I need the lever that turns a crankshaft's rotation into the push that raises a frame of glass-lifting arms. It sits on the end of the shaft, which is a 69.88 mm square with its corners rounded to 90 mm diameter, 49 mm long. A washer and screw on the shaft's end hold the lever on. At 440 mm from the shaft's axis it carries a pin with a ground seat of 50.09 mm, pressed in from the outer face. The push rod on that pin runs with its middle 30 mm outside that face.

Worst loads: 5.6 kN m of torque, and separately 27 kN almost along the lever when it is near dead centre. It swings 156 degrees, slowly, indoors. Proximity switches read its edge 190 mm from the axis, so keep that edge plain. We need 240 a year.

The lever sees torque, and also a push that acts outside its own plane, so thickness matters as much as width. I cut it by plasma from 50 mm S355 plate. That is 1 mm more than the shaft's square, so the washer clamps the lever and not the shaft.

The square is broached to 70 mm. The shaft's flats are 57 mm wide once its corners are rounded, and 5.6 kN m presses their edges with about 110 MPa, which S355 carries. A radius of 74 mm leaves 24 mm outside the square's corners. The 27 kN push acts 55 mm from the plate's middle, which is 1.5 kN m and about 50 MPa beside the square.

The far eye has a radius of 52 mm, so 27 mm of steel surrounds the 50 mm bored seat and takes the press fit. Straight tangents join the two rounds and give the switches a clean edge. Two 8 mm tooling holes locate the blank for broaching and boring.

The part in FreeCAD (millimetres):

```python
"""Crank."""

import math
import FreeCAD as App
import Part
from FreeCAD import Vector

JIG_D = 8
CRANK_JIG = [(130, 0), (320, 0)]
CRANK = 440
CRANK_T = 50
CRANK_EYES = (74, 52)
SQUARE = 70
CRANK_PIN_D = 50


def polar(r, degrees, centre=(0, 0)):
    return Vector(centre[0] + r * math.cos(math.radians(degrees)), centre[1] + r * math.sin(math.radians(degrees)), 0)


def dogbone(length, r0, r1, centre=(0, 0)):
    """A lever's outline: two rounds, joined by their tangents."""
    lean = math.degrees(math.acos((r0 - r1) / length))
    near, far = centre, (centre[0] + length, centre[1])
    a, b, c, d = polar(r0, -lean, near), polar(r1, -lean, far), polar(r1, lean, far), polar(r0, lean, near)
    return Part.Face(Part.Wire([Part.LineSegment(a, b).toShape(), Part.Arc(b, polar(r1, 0, far), c).toShape(),
                                Part.LineSegment(c, d).toShape(), Part.Arc(d, polar(r0, 180, near), a).toShape()]))


def pierce(shape, points, d):
    """Round holes through the crank."""
    for x, y in points:
        shape = shape.cut(Part.makeCylinder(d / 2, CRANK_T + 2, Vector(x, y, -1)))
    return shape


part = dogbone(CRANK, *CRANK_EYES).extrude(Vector(0, 0, CRANK_T))
part = part.cut(Part.makeBox(SQUARE, SQUARE, CRANK_T + 2, Vector(-SQUARE / 2, -SQUARE / 2, -1)))
part = pierce(part, [(CRANK, 0)], CRANK_PIN_D)
part = pierce(part, CRANK_JIG, JIG_D)

result = part
Part.show(result)
```
